A micro servo's middle case holds three parallel axes, their centres within 0.03 mm. Measure from the middle of the servo's bottom face, x along, z up, in mm. It fills 22.8 x 12.2 between covers at z 4.5 and 15.9; the top cover's wall is 1.0. From below come a motor at x -6.3 (10 across, 8 over flats, 12 long, 4.0 nose, pinion above, 1.4 mN m of twist) and a sensor at x 5.3 (9.5 round, 3.5 high, flat 4.3 from its axis toward the motor, 1.28 shaft), both seated at z 14.7. A 1.18 pin at x -0.7 starts at z 13.7. Gears lie at z 16.2 on the pin (9.62 across) and z 17.5 on the sensor's shaft. A board, 9.5 wide, spans x -1.15 to 10.05 and z 5.1 to 5.9. It lies on ledges of the bottom cover, which reach 0.6 into the case, 0.05 inside a 1.2 wall. Four 1.0 screws pass on a 20.3 x 9.3 grid. Yearly need: 500,000.

Centres within 0.03 mm decide the layout: one deck, 1.2 mm thick, carries all three seats, so a single mould half can form them. I injection mould it in ABS.

The motor pocket has 0.5 degrees of draft. It starts 0.05 mm clear a side and ends 0.04 mm tight at the deck, where its flat walls take the twist. The sensor's seat is only 3 mm deep, so I leave it without draft and it grips over its whole depth. Its flat keys the housing.

Bosses on the deck stop 0.05 mm under each gear. The one round the sensor's shaft is cut back on one side to let the 9.62 mm wheel pass. The shaft runs in a 1.35 mm bore, used as moulded.

Ribs hang down to 0.2 mm above the board, and two longer ones stop it endwise. The two beside the sensor are at x 8.3, where their corners clear its 9.5 mm round by 0.07 mm below its seat. At x 8.0 they would stand up to 0.06 mm inside it, more than the 0.04 mm of the push fit. Six lips, 0.6 mm high, locate the top cover with 0.05 mm of play; they stay clear of the wheel.

CAD program (CadQuery, mm):

```python
"""Middle case."""

import math
import cadquery as cq

LENGTH, WIDTH, CORNER_R = 22.8, 12.2, 0.6
WALL = 1.2
COVER_WALL = 1.0
DRAFT, LIP_DRAFT = 0.5, 10
LOWER_SEAM = 4.5  # bottom cover to middle case
DECK = 15.9  # middle case to top cover
SEAM_R = 0.1
LEAD_IN = 0.15
FIT = 0.05  # play at the lips and between stacked gears
SLACK = 0.2  # endwise room for what the case parts trap between them, so that the seams always close
GRIP = 0.04  # interference a side where motor and potentiometer are pushed into the case
RUN = 0.01  # play a side in the motor's bearings, at its nose and in the gears' reamed bores
ROOM_L, ROOM_W = LENGTH - 2 * WALL, WIDTH - 2 * WALL
UNDER_DECK = DECK - WALL
SCREW_GRID = (20.3, 9.3, 2, 2)
CLEARANCE_D = 1.1
BOSS_D = 3.3


class Stage:
    def __init__(self, module, pinion, wheel, shift, pinion_addendum, wheel_addendum, face, wheel_fillet):
        self.module = module
        self.pinion = pinion
        self.wheel = wheel
        self.shift = shift
        self.pinion_addendum = pinion_addendum
        self.wheel_addendum = wheel_addendum
        self.face = face
        self.wheel_fillet = wheel_fillet


STAGES = [
    Stage(0.2, 9, 47, 0.6, 0.85, 1.15, 1.0, 0),
    Stage(0.25, 10, 38, 0.75, 0.8, 1.35, 1.3, 0),
    Stage(0.3, 8, 32, 0.95, 0.65, 1.35, 1.7, 0.18),
    Stage(0.4, 7, 23, 0.9, 0.65, 1.35, 2.9, 0.24),
]
GEAR_GAP = 0.3  # between wheels that pass over each other
OUTPUT_X = 5.3
PIN_X = OUTPUT_X - STAGES[3].module * (STAGES[3].pinion + STAGES[3].wheel) / 2
MOTOR_X = PIN_X - STAGES[0].module * (STAGES[0].pinion + STAGES[0].wheel) / 2
WHEEL_Z = [DECK + GEAR_GAP + sum(s.face + GEAR_GAP for s in STAGES[:k]) for k in range(4)]
GEAR_BORE = {1: 1.2, 2: 1.3, 3: 1.2}
PIN_D = GEAR_BORE[1] - 2 * RUN
PIN_Z = 13.7
PIN_BOSS_D = 3.0
MOTOR_D = 10
MOTOR_FLATS = 8
MOTOR_NOSE_D = 4
CRADLE_T, CRADLE_DEPTH = 1.2, 6
POT_D = 9.5
POT_FLAT = 4.3
POT_SEAT_L = 3.0
IDLER_BOSS_D, DECK_BORE = 4.0, 1.35  # the deck is the output's lower bearing, and runs as moulded
BOARD_T = 0.8
LIP_H, LIP_T, LIP_L = 0.6, 0.7, 2.4
BOARD_Z = LOWER_SEAM + LIP_H
BOARD_STOP_X = -1.25
LEDGE_L = 1.4
HOLD_DOWN_X = (-0.75, 8.3)  # the second pair clears the potentiometer on its way in
SIDE_LIP_X = 6.8


def upward(z, x=0):
    return cq.Workplane("XY", origin=(x, 0, z))


def downward(z, x=0):
    return cq.Workplane(cq.Plane(origin=(x, 0, z), xDir=(1, 0, 0), normal=(0, 0, -1)))


def lean(height):
    """What a drafted wall gives way over that height."""
    return height * math.tan(math.radians(DRAFT))


def wheel_diameter(stage):
    return stage.module * (stage.wheel + 2 * (stage.wheel_addendum - stage.shift))


def motor_outline(play=0.0):
    return (
        cq.Sketch()
        .circle(MOTOR_D / 2 + play)
        .rect(MOTOR_FLATS + 2 * play, 2 * MOTOR_D, mode="i")
        .clean()
    )


def pot_outline(play=0.0):
    """Round, with a flat that keys the housing."""
    return (
        cq.Sketch()
        .circle(POT_D / 2 + play)
        .push([(-POT_FLAT - play - POT_D / 2, 0)])
        .rect(POT_D, POT_D, mode="s")
        .reset()
        .clean()
    )


def case_room(wall=WALL):
    """The inside of all three case parts, between four screw bosses."""
    return (
        cq.Sketch()
        .rect(LENGTH - 2 * wall, WIDTH - 2 * wall)
        .rarray(*SCREW_GRID)
        .circle(BOSS_D / 2, mode="s")
        .reset()
        .clean()
    )


depth = UNDER_DECK - LOWER_SEAM
cradle_x = MOTOR_X + MOTOR_FLATS / 2 + CRADLE_T / 2 - GRIP

case = (
    upward(LOWER_SEAM)
    .placeSketch(cq.Sketch().rect(LENGTH, WIDTH).vertices().fillet(CORNER_R).reset())
    .extrude(DECK - LOWER_SEAM, taper=DRAFT)
    .faces(">Z")
    .edges()
    .fillet(SEAM_R)
)
case = case.cut(upward(LOWER_SEAM).placeSketch(case_room()).extrude(depth, taper=DRAFT))

# Motor pocket: it narrows to a push fit at the deck, where the nose is piloted
case = case.cut(
    upward(LOWER_SEAM, MOTOR_X).placeSketch(motor_outline(lean(depth) - GRIP)).extrude(depth, taper=DRAFT)
)
case = case.union(
    downward(UNDER_DECK, cradle_x).rect(CRADLE_T, ROOM_W + WALL).extrude(CRADLE_DEPTH, taper=DRAFT)
)

# Ribs stop the board endwise and hold it down on the cover's ledges
case = case.union(
    downward(UNDER_DECK)
    .pushPoints([(BOARD_STOP_X - CRADLE_T / 2, side * ROOM_W / 2) for side in (-1, 1)])
    .rect(CRADLE_T, 2 * LIP_T)
    .extrude(depth, taper=DRAFT)
)
case = case.union(
    downward(UNDER_DECK)
    .pushPoints([(x, side * ROOM_W / 2) for x in HOLD_DOWN_X for side in (-1, 1)])
    .rect(LEDGE_L, 2 * LIP_T)
    .extrude(UNDER_DECK - BOARD_Z - BOARD_T - SLACK, taper=DRAFT)
)

# Keyed seat of the potentiometer, without draft so that it grips over its whole depth
seat_l = ROOM_L / 2 - OUTPUT_X + WALL / 2
seat = (
    pot_outline(CRADLE_T)
    .push([(seat_l / 2, 0)])
    .rect(seat_l, ROOM_W + WALL)
    .reset()
    .clean()
    .push([(-OUTPUT_X, 0)])
    .rect(ROOM_L, ROOM_W, mode="i")
    .reset()
    .clean()
)
case = case.union(downward(UNDER_DECK, OUTPUT_X).placeSketch(seat).extrude(POT_SEAT_L, taper=DRAFT))
case = case.cut(
    upward(UNDER_DECK - POT_SEAT_L, OUTPUT_X).placeSketch(pot_outline(-GRIP)).extrude(POT_SEAT_L)
)

# Boss of the gear pin, and the thrust bosses of gears 1 and 2
case = case.union(
    downward(UNDER_DECK, PIN_X).circle(PIN_BOSS_D / 2).extrude(UNDER_DECK - PIN_Z + WALL, taper=DRAFT)
)
case = case.union(upward(DECK, PIN_X).circle(PIN_BOSS_D / 2).extrude(GEAR_GAP - FIT))
idler_boss = (
    cq.Sketch()
    .circle(IDLER_BOSS_D / 2)
    .push([(PIN_X - OUTPUT_X, 0)])
    .circle((wheel_diameter(STAGES[0]) + GEAR_GAP) / 2, mode="s")
    .reset()
    .clean()
)
case = case.union(
    upward(DECK, OUTPUT_X).placeSketch(idler_boss).extrude(WHEEL_Z[1] - FIT - DECK, taper=DRAFT)
)

# Lips locate the top cover
case = case.union(
    upward(DECK)
    .rarray(2 * SIDE_LIP_X, WIDTH - 2 * (COVER_WALL + FIT) - LIP_T, 2, 2)
    .rect(LIP_L, LIP_T)
    .extrude(LIP_H, taper=LIP_DRAFT)
)
case = case.union(
    upward(DECK)
    .rarray(LENGTH - 2 * (COVER_WALL + FIT) - LIP_T, 1, 2, 1)
    .rect(LIP_T, 2 * LIP_L)
    .extrude(LIP_H, taper=LIP_DRAFT)
)

case = (
    case.copyWorkplane(upward(WHEEL_Z[0] - FIT))
    .pushPoints([(PIN_X, 0)])
    .cskHole(PIN_D, PIN_D + 2 * LEAD_IN, 90, WHEEL_Z[0] - FIT - PIN_Z)
)
case = (
    case.copyWorkplane(downward(UNDER_DECK))
    .pushPoints([(MOTOR_X, 0)])
    .cskHole(MOTOR_NOSE_D + 2 * RUN, MOTOR_NOSE_D + 2 * LEAD_IN, 90, 2 * WALL)
)
case = (
    case.copyWorkplane(downward(UNDER_DECK))
    .pushPoints([(OUTPUT_X, 0)])
    .cskHole(DECK_BORE, DECK_BORE + 4 * LEAD_IN, 90, 4 * WALL)
)

case = case.cut(
    downward(DECK)
    .rarray(*SCREW_GRID)
    .circle(CLEARANCE_D / 2)
    .extrude(DECK - LOWER_SEAM, taper=-DRAFT)
)

result = case
```
